400,000 a year, two to each clamp. The pair stands face to face on a steel bar. Square to the bar the plates must slide; pushed at one end they must tilt, bite and drag the bar along.
- Bar: 7 mm wide (h9) and 3 mm thick, with a skin of 42 HRC. The plates bite on its narrow faces.
- Push: 300 N on the pair, along the bar, 9.4 mm from its middle.
- They must lock at a friction of 0.10, as the steel may be oily.
- Tilt before biting: no more than 4°, as it costs stroke.
- Room, from the bar's middle: 10.3 mm on the pushed side, 8.3 mm on the other, and 10.2 mm across.
- A spring of 9.2 mm outside diameter presses on the back of the pair.

Locking decides the thickness. At 1.2 mm, the two edges that bite lie 1.5 mm apart along the bar, so the plate holds from a friction of 1.5 / (2 × 9.4) = 0.08. The narrowest h9 bar raises this to 0.09. A single plate of 2.4 mm would need 0.14 and could slip.

The slot is 7.06 mm long, only 0.06 mm more than the bar's width. It bites after 2.5°, or 3.8° on the narrowest bar. Such a slot needs crisp, exact edges, so the plate is stamped from C45 strip and the slot broached in stacks. It is then hardened above the bar's skin and blackened.

The outline nearly fills the room: 9.7 mm wide, 10 mm up and 8 mm down. That leaves 4.5 mm of steel below the slot. The slot's corners remain the most stressed spot and need a test on samples.

The part in FreeCAD (millimetres):

```python
"""Drive plate."""

import FreeCAD as App
import Part
from FreeCAD import Vector

bar_width = 7
plate_width = 9.7
plate_corner = 0.8
drive_thick, drive_foot, drive_top = 1.2, -8, 10
slot_length, slot_width, slot_corner = bar_width + 0.06, 3.6, 0.5
thick = drive_thick
foot = drive_foot
top = drive_top


def upright_edges(shape):
    return [
        e
        for e in shape.Edges
        if abs(e.Vertexes[0].Z - e.Vertexes[-1].Z) > thick / 2
    ]


blank = Part.makeBox(plate_width, top - foot, thick, Vector(-plate_width / 2, foot, 0))
blank = blank.makeFillet(plate_corner, upright_edges(blank))

slot = Part.makeBox(
    slot_width, slot_length, thick, Vector(-slot_width / 2, -slot_length / 2, 0)
)
slot = slot.makeFillet(slot_corner, upright_edges(slot))

result = blank.cut(slot)
Part.show(result)
```
